A rubber track turns round a front idler made of a hub with one wheel disc on each side. Design the disc. Distances run from the track's middle plane and the idler's axis.

- The hub has a 64 mm spigot and a flange face 14 mm from the middle plane, with six M8 through-screws on an 86 mm circle.
- The track's inner face runs at 92 mm radius. It is 150 mm wide.
- A row of lugs stands 24 mm inward from that face, 34 mm wide at the root and 29 mm at the tip. They pass between the two discs, which must keep the track in line.
- At full reverse pull the idler carries 6 kN, shared by two discs.
- Mud, stones and water.
- 1,200 discs a year, on a small tooling budget.

A dished wheel can carry the track and guide its lugs in one piece. At 1,200 a year I spin it from 3 mm DC01, which is soft enough to flow. The former costs far less than drawing dies. Centre and screw holes are drilled afterwards. Zinc plating comes last, against rust.

The flat middle bolts to the hub's flange, with a 64.5 mm hole over the spigot. Beyond 62 mm radius the disc cones outward. That cone passes within 3 mm of the lugs' tips and steers the track back.

The rim turns outward, away from the lugs, and ends 55 mm from the middle plane. Its outside radius is 92.3 mm, so it beds 0.3 mm into the rubber. About 23 mm of it is flat, and 3,000 N over 185 × 23 mm is 0.7 MPa, gentle for rubber. Its rounded inner corner won't cut the band. A square outer edge could, for the band runs on 20 mm beyond it. So I have that edge rounded to 1 mm radius, well over the 0.3 mm that it beds, when the rim is trimmed on the spinning lathe.

The model, in build123d:

```python
"""Idler disc. z runs outward along the idler's axis, from the outer face of the flat middle, 17 mm from the track's middle plane."""

import math
from build123d import *

def step(point, distance, angle):
    """The point that lies so far from another, in that direction."""
    return point[0] + distance * math.cos(math.radians(angle)), point[1] + distance * math.sin(math.radians(angle))


def heading(a, b):
    return math.degrees(math.atan2(b[1] - a[1], b[0] - a[0]))


def ring(centre, radius, count, first=0):
    return [step(centre, radius, first + 360 * k / count) for k in range(count)]


ORIGIN = (0, 0)
CLEAR = {3: 3.4, 4: 4.5, 5: 5.5, 6: 6.6, 8: 9, 10: 11, 12: 13.5}  # ISO 273 clearance holes
WHEEL_R, IDLER_R, ROAD_R = 154, 92, 65
DISC_T, DISH_R, BED = 3, 6, 0.3  # the wheels bed so far into the rubber
IDLER_BOLTS = ring(ORIGIN, 43, 6, 30)


def path(points, closed=True):
    """Lines through the points, with an arc at each corner that has a radius."""
    spots, corners = [Vector(p[0], p[1]) for p in points], []
    for k, (point, spot) in enumerate(zip(points, spots)):
        if len(point) < 3 or not point[2]:
            corners.append([spot])
            continue
        back, on = (spots[k - 1] - spot).normalized(), (spots[(k + 1) % len(spots)] - spot).normalized()
        half = math.radians(back.get_angle(on)) / 2
        tangent, crown = point[2] / math.tan(half), point[2] / math.sin(half) - point[2]
        corners.append([spot + back * tangent, spot + (back + on).normalized() * crown, spot + on * tangent])
    edges = []
    for k, corner in enumerate(corners):
        if len(corner) == 3:
            edges.append(Edge.make_three_point_arc(*corner))
        following = corners[(k + 1) % len(corners)][0]
        if (closed or k < len(corners) - 1) and (following - corner[-1]).length > 1e-6:
            edges.append(Edge.make_line(corner[-1], following))
    return Wire(edges)


def area(points):
    return sum(a[0] * b[1] - b[0] * a[1] for a, b in zip(points, [*points[1:], points[0]])) / 2


def outline(points, mode=Mode.ADD):
    add(Face(path(points if area(points) > 0 else points[::-1])), mode=mode)


def beside(points, distance, closed=False):
    """The corners of a line that runs that far to the left of the given one."""
    moved = []
    for k, point in enumerate(points):
        before = heading(points[k - 1], point) if k or closed else heading(point, points[1])
        after = heading(point, points[(k + 1) % len(points)]) if k < len(points) - 1 or closed else before
        turn = (after - before + 180) % 360 - 180
        moved.append((step(point, distance / math.cos(math.radians(turn / 2)), before + turn / 2 + 90), turn))
    return moved


def strip(points, t, radius):
    """The section of a bent strip: t thick to the left of the points, with that inside radius."""
    near = [(*p, 0 if not turn else radius + t * (turn > 0)) for p, turn in beside(points, 0)]
    far = [(*p, 0 if not turn else radius + t * (turn < 0)) for p, turn in beside(points, t)]
    outline(near + far[::-1])


def rod(d, start, end, mode=Mode.ADD):
    """A round boss, or a bore, from point to point."""
    start, end = Vector(start), Vector(end)
    add(Solid.make_cylinder(d / 2, (end - start).length, Plane(start, z_dir=end - start)), mode=mode)


def bore(d, start, end):
    rod(d, start, end, Mode.SUBTRACT)


DRIVE_RIM, IDLER_RIM, ROAD_RIM = [r + BED - DISC_T for r in (WHEEL_R, IDLER_R, ROAD_R)]
IDLER_DISH = [(0, 0), (62, 0), (71, 7), (IDLER_RIM, 9), (IDLER_RIM, 38)]
profile = IDLER_DISH
centre_hole = 64.5
bolts = [(CLEAR[8], p) for p in IDLER_BOLTS]

with BuildPart() as dish:
    with BuildSketch(Plane.XZ):
        strip([(centre_hole / 2, 0), *profile[1:]][::-1], DISC_T, DISH_R)
    revolve(axis=Axis.Z)
    fillet(dish.edges().group_by(Axis.Z)[-1].sort_by(SortBy.RADIUS)[-1], 1)  # the rim's outer edge, so that it doesn't cut the band
    for d, (x, y) in bolts:
        bore(d, (x, y, 1), (x, y, -DISC_T))

result = dish.part
```
